This is the front shell of a toy robot's head. A child turns the head by hand. The datum is the neck axis at the top of the chest's neck rim.

- Neck hole in the chest, split front to back: 13.3 mm diameter, from 0 to 5.2 mm below the datum. A 12.5 x 2 mm O-ring grips the neck 2.7 mm down.
- Chest stops: ribs under the hole, with faces 11.3 mm left and right of the axis, reaching back to 4 mm ahead of it and down to 7.4 mm below the datum. The turn must end at 45 degrees each way.
- A rear shell meets this one in the plane of the neck axis.
- Round eye lens, 19.4 mm diameter, centred 19.3 mm up, with a 3 mm lamp behind it. Two lamp wires go down through the neck.
- Two tapered side windows, 18.2 mm long and 9.4 to 5.4 mm high, start 14.8 mm from the axis, 20.2 mm up.
- Indoor use, 20,000 a year.

I mould the shell in ABS, which suits a painted toy at this volume, and spray it silver with the lens seats masked. The pull is straight forward. Because the parting runs through the neck axis, half of the neck spool comes with each shell and needs no side core. The spool is 13 mm outside and 9 mm inside, so the lamp's wires pass through it. A flange under the chest's rim keeps the head on. A 7 mm wide lug, reaching 12.5 mm forward, meets the chest's ribs at 45 degrees.

The eye sits in a round barrel with a 19.5 mm seat, and a 3.05 mm hole behind it locates the lamp. Each side window has a recess 0.7 mm deep with a ledge for cement. Walls are mostly 1.8 mm. Three bosses take 2 mm tapping screws from behind, and their tips stand 1 mm past the parting to locate the rear shell. The upper one is on the centre line, 36.8 mm above the datum, with at least 2.4 mm between it and the top wall. Two upper bosses side by side, 39.2 mm up, would stand only 0.4 mm from that wall at the parting and under 0.1 mm at their roots, which is too thin for the mould's steel. Before the moulds are cut, the rear shell's designer must replace its two upper screw wells with one in the same place: a boss 6.4 mm wide, with a 4 mm socket for the tip. That leaves 1.2 mm of steel between it and the top wall there.

CAD program (FreeCAD, mm):

```python
"""Head front. It faces -y, with z up; the brief's datum is at z = 309.2, which is 0.3 below NECK_Z."""

import FreeCAD as App
import Part
from FreeCAD import Vector
from math import copysign, dist, radians, tan

WALL, DRAFT = 1.8, 0.7
SMALL = 2.0
SLIP = 0.05
NECK_D = 13.0
NECK_Z = 309.5
NECK_LUG = (3.5, 12.5)
EYE_Z, EYE_D, EYE_SEAT, FIN_FACE, FIN_Z = 328.5, 19.4, -17.0, -12.0, 329.4
HEAD_SCREWS = [(0, 346), (15.7, 317.8)]  # one above, on the centre line and clear of the crest's top wall, and a pair below


def spot(axis, p, t):
    return {"x": Vector(t, p[0], p[1]), "y": Vector(p[0], t, p[1]), "z": Vector(p[0], p[1], t)}[axis]


def rect(u0, u1, v0, v1):
    """Its sides count from the lower one: bottom, right, top, left."""
    return [(u0, v0), (u1, v0), (u1, v1), (u0, v1)]


def both(*half):
    """A symmetric outline from its right half, given from the bottom up."""
    return [*half, *((-u, v) for u, v in reversed(half) if u)]


def inset(outline, by):
    """The outline with its sides moved in: one amount for all, or one for each side."""
    n = len(outline)
    by = list(by) if isinstance(by, (list, tuple)) else [by] * n
    sides = list(zip(outline, outline[1:] + outline[:1]))
    hand = copysign(1, sum(p[0] * q[1] - q[0] * p[1] for p, q in sides))
    lines = []
    for (p, q), d in zip(sides, by):
        a, b = hand * (p[1] - q[1]) / dist(p, q), hand * (q[0] - p[0]) / dist(p, q)
        lines.append((a, b, a * p[0] + b * p[1] + d))
    return [((c * e - f * b) / (a * e - d * b), (a * f - d * c) / (a * e - d * b)) for (a, b, c), (d, e, f) in zip(lines[-1:] + lines, lines)]


def polygon(points):
    return Part.Face(Part.makePolygon(points + points[:1]))


def flat_loft(rings):
    """A ruled loft through polygons, with plane faces."""
    panes = [rings[0], rings[-1]]
    for low, high in zip(rings, rings[1:]):
        for k in range(len(low)):
            panes.append([low[k - 1], low[k], high[k], high[k - 1]])
    return Part.Solid(Part.Shell([polygon(pane) for pane in panes]))


def form(axis, outline, *levels):
    """A loft of one outline through levels (place on the axis, inset)."""
    return flat_loft([[spot(axis, p, t) for p in inset(outline, by)] for t, by in levels])


def lean(a, b):
    return abs(b - a) * tan(radians(DRAFT))


def pad(axis, outline, a, b, bevel=0):
    """A drafted extrusion from a to b. bevel moves the sides further in at b."""
    return form(axis, outline, (a, 0), (b, bevel + lean(a, b)))


def block(axis, outline, a, b, edge=1.0, depth=None):
    """A drafted extrusion from a to b whose far edges are chamfered: edge across (one amount, or one for each side) and depth along."""
    edges = list(edge) if isinstance(edge, (list, tuple)) else [edge] * len(outline)
    knee = b - copysign(depth or max(edges), b - a)
    return form(axis, outline, (a, 0), (knee, lean(a, knee)), (b, [v + lean(a, b) for v in edges])).removeSplitter()


def trim(solid, point, normal):
    """What lies behind a plane."""
    front = Part.makeBox(1000, 1000, 1000, Vector(-500, -500, 0))
    front.Placement = App.Placement(point, App.Rotation(Vector(0, 0, 1), normal))
    return solid.cut(front).Solids[0]


def room(solid, opening, wall=WALL):
    """The inside of a convex solid, open on the face that looks the given way."""
    box = solid.BoundBox
    inner = Part.makeBox(box.XLength + 4, box.YLength + 4, box.ZLength + 4, Vector(box.XMin - 2, box.YMin - 2, box.ZMin - 2))
    for face in solid.Faces:
        out = face.normalAt(0, 0)
        inner = trim(inner, face.CenterOfMass + out * (1 if out.dot(opening) > 0.9999 else -wall), out)
    return inner


def hollow(solid, rooms, keep):
    """Shells the solid, and leaves its bosses and ribs standing."""
    return solid.cut(rooms[0].multiFuse(rooms[1:]).cut(keep))


def pair(solid):
    return [solid, solid.mirror(Vector(0, 0, 0), Vector(1, 0, 0))]


def sides(*points):
    """Each point on both sides, or once if it is on the centre line."""
    return [(side * u, v) for u, v in points for side in (1, -1) if u or side > 0]


def slab(axis, outline, a, b):
    return form(axis, outline, (a, 0), (b, 0))


def turned(axis, centre, *steps):
    """A solid of revolution through steps (diameter, place on the axis)."""
    line = [(0, steps[0][1]), *steps, (0, steps[-1][1])]
    line = [p for p, q in zip(line, line[1:] + [None]) if p != q]
    section = polygon([spot(axis, (centre[0] + d / 2, centre[1]), t) for d, t in line])
    return section.revolve(spot(axis, centre, 0), spot(axis, (0, 0), 1), 360)


def rod(axis, centre, d, a, b):
    return turned(axis, centre, (d, a), (d, b))


def post(axis, centre, d, a, b):
    """A boss or hole with one degree of draft, d across at a."""
    return turned(axis, centre, (d, a), (d - 2 * abs(b - a) * tan(radians(1)), b))


def tap_boss(axis, centre, face, root, d):
    return turned(axis, centre, (2 * d - 0.2, face), (2 * d - 0.2 + 2 * lean(face, root), root))


def pilot(axis, centre, face, root, d, depth=None):
    """The hole for a tapping screw, with a lead-in."""
    way, core, depth = copysign(1, root - face), round(0.8 * d + 0.06, 1), depth or 3 * d
    return turned(axis, centre, (core + 0.3, face - way * 0.5), (core + 0.3, face), (core, face + way * 0.4), (core - 0.024 * depth, face + way * depth))


def spigot(axis, centre, face, root, d):
    """The tip of a tap boss, which stands past the parting and locates the other half."""
    return rod(axis, centre, 2 * d - 0.2, face, face - copysign(1, root - face))


BACK = Vector(0, 1, 0)
CREST = both((13.2, 329), (8.6, 352.5))
DOME = both((18, 326), (16.3, 341), (8, 344.8))
FINS = both((0, 320.3), (35.5, 325.2), (35.5, 334), (0, 337))
JAW = both((12.8, 312.3), (19.7, 313.8), (19.2, 330))
COLLAR = rect(-12.4, 12.4, NECK_Z, 320)
FIN_WINDOW = [(14.8, -4.7), (33, -2.7), (33, 2.7), (14.8, 4.7)]


def neck_half(way):
    """Half of the hollow spool that the chest traps."""
    flange = rod("z", (0, 0), 17, 300, 305).common(pad("y", rect(-9, 9, 301.8, 303.7), 0, way * 9))
    return trim(rod("z", (0, 0), NECK_D, 303, NECK_Z + 1), Vector(0, 0, 0), Vector(0, -way, 0)).fuse(flange)


crest = trim(block("y", CREST, 0, -20, 0.6), Vector(0, -20, 336), Vector(0, -1, 0.28))
skins = [crest, block("y", DOME, 0, -9, 2), block("y", FINS, 0, FIN_FACE, 0.4), block("y", JAW, 0, -15, [0.5, 2, 0, 2, 0.5, 0.5], 3), block("y", COLLAR, 0, -11, 1)]
seats = [rod("y", (0, EYE_Z), 22, EYE_SEAT + 1.6, -21), *pair(pad("y", rect(12.6, 21, 322.6, 336), -16, FIN_FACE + WALL)), *pair(pad("y", rect(15.4, 21, 313, 319.6), -16, 0))]
barrel = turned("y", (0, EYE_Z), (23.6, -6), (23.2, -21.2), (22, -22))

chin = block("y", both((9.6, 314), (9.1, 318.4)), -13.5, -20, [1, 0.3, 1, 1], 2)
brow_plate = trim(pad("y", both((3.4, 343), (4.9, 351.6)), -14.8, -20, 0.3), Vector(0, -21, 336), Vector(0, -1, 0.28))
head = crest.multiFuse(skins[1:] + [barrel, neck_half(-1)]).removeSplitter()
head = head.fuse(chin).fuse(brow_plate).removeSplitter()
head = hollow(head, [room(s, BACK) for s in skins], [tap_boss("y", p, 0, -21, SMALL) for p in sides(*HEAD_SCREWS)] + seats)

stop_lug = pad("y", rect(-NECK_LUG[0], NECK_LUG[0], 301.9, 303.6), -7, -NECK_LUG[1])
head = head.multiFuse([spigot("y", p, 0, -21, SMALL) for p in sides(*HEAD_SCREWS)] + [stop_lug]).removeSplitter()

head = head.cut([pilot("y", p, 1, -21, SMALL, 9) for p in sides(*HEAD_SCREWS)])
head = head.cut([rod("z", (0, 0), 9, 300, 313), post("y", (0, EYE_Z), 19.8, -5, EYE_SEAT + 1.6)])
head = head.cut(turned("y", (0, EYE_Z), (3 + SLIP, -14), (3 + SLIP, EYE_SEAT), (EYE_D + 0.1, EYE_SEAT), (EYE_D + 0.3, -23)))
window = [(x, z + FIN_Z) for x, z in FIN_WINDOW]
head = head.cut(pair(pad("y", inset(window, -0.12), -16, FIN_FACE + 0.7)) + pair(slab("y", inset(window, 1.4), FIN_FACE + 2.5, FIN_FACE)))
head = head.cut([rod("y", p, 1.2, -20 + 0.28 * (p[1] - 336) + 0.6, -22) for p in sides((7.2, 347.2), (9.1, 339.2))])
head = head.cut(pair(slab("y", [(11, 314.4), (17, 315.4), (17, 318.6), (12.2, 318.6)], -14.4, -16)))  # cheek recesses

result = head.removeSplitter()
Part.show(result)
```
